Two pairs of 70 mm square steel posts make up a tall travelling column, and this part holds a left post to a right one. The posts stand 210 mm apart between centres, which leaves 140 mm clear. When the column runs into its end stops, each tie passes an estimated 6 kN of shear from post to post. Ties sit at the same heights in the front and the back of the column, which is 165 mm deep. None may stand out past the posts' faces, because moving parts pass close in front, and at least 50 mm must stay free between front and back ties for cables. Six to a column makes 240 a year.

The tie works as the rung of a ladder: it is bent most at its two ends and hardly at all in the middle. A square tube welded all round suits that. It is S235, 50 × 50 × 3 mm, sawn to the clear 140 mm and painted with the column.

Half the length is the lever, so 6 kN × 70 mm = 420 N m at each end. The tube's section modulus, with its rounded corners, is 7790 mm³, which gives 54 MPa.

Two ties of 50 mm in a depth of 165 mm leave 65 mm for the cables.

The welds close the tube at both ends, and hot air would blow through the last of the bead. A 4.5 mm vent in the underside lets it out. It sits at mid-length, where the bending is least.

The part in CadQuery (millimetres):

```python
"""Column tie."""

import cadquery as cq

VENT = 4.5  # in tubes that the welds close
POST = 70
POST_X = 105
TIE = 50
TIE_WALL = 3


def box_tube(w, h, wall, length):
    """A hollow section along x, about its middle."""
    bore = (
        cq.Workplane("XY")
        .box(length, w - 2 * wall, h - 2 * wall)
        .edges("|X")
        .fillet(wall)
    )
    return cq.Workplane("XY").box(length, w, h).edges("|X").fillet(2 * wall).cut(bore)


def make_column_tie():
    vent = (
        cq.Workplane("XY", origin=(0, 0, -TIE / 2))
        .circle(VENT / 2)
        .extrude(TIE_WALL)
    )
    return box_tube(TIE, TIE, TIE_WALL, 2 * POST_X - POST).cut(vent)


result = make_column_tie()
```
